Up to four 4 mm wires run along the outside of a top rail on a vibrating, petrol-driven carrier. They need two guides, so 24 pieces a year.

The rail is a 40 mm square tube with corners rounded to 4 mm. The wires' line lies 22 mm outside its outer face and 28 mm below its underside. At that point each guide holds a rubber grommet that we already buy: 16 mm bore, 30 mm flange, made to snap into a 22 mm hole in 4 mm plate.

The guide stands square to the rail and is fixed to its outer face for good before painting. Its load is only the wires' weight and the odd tug by hand.

The grommet settles the thickness, 4 mm, and the 22 mm hole. What remains is a flat shape that carries this hole out and down from the rail. Laser-cut S235 gives outline and hole in one cut, and welds to the rail.

Round the hole I leave a head of 22 mm radius. That is 11 mm of steel all round, and it covers the grommet's 30 mm flange. The head's inner side runs straight up in line with the rail's outer face, to 62 mm above the hole's centre. Below the rail's rounded corner nothing touches; above it about 30 mm of edge lies on the flat for welding.

The outer edge slopes from the full width of the head to 8 mm at the top, so little stands out beside the rail.

The part in CadQuery (millimetres):

```python
"""Wire eye. Carries the wires along the far top rail; the origin is its hole."""

import cadquery as cq

THIN = 4
SIDE_Y = 250
TOP_Z = 936
WIRE_EYE_Y = 272
WIRE_EYE_Z = 888
GROMMET = (16, 22, 30)

half = WIRE_EYE_Y - SIDE_Y
top = TOP_Z + 14 - WIRE_EYE_Z

arm = (
    cq.Workplane("XY")
    .polyline([(half, 0), (8 - half, top), (-half, top), (-half, 0)])
    .close()
    .extrude(THIN)
)

result = (
    cq.Workplane("XY")
    .circle(half)
    .extrude(THIN)
    .union(arm)
    .faces(">Z")
    .workplane(origin=(0, 0, 0))
    .hole(GROMMET[1])
)
```
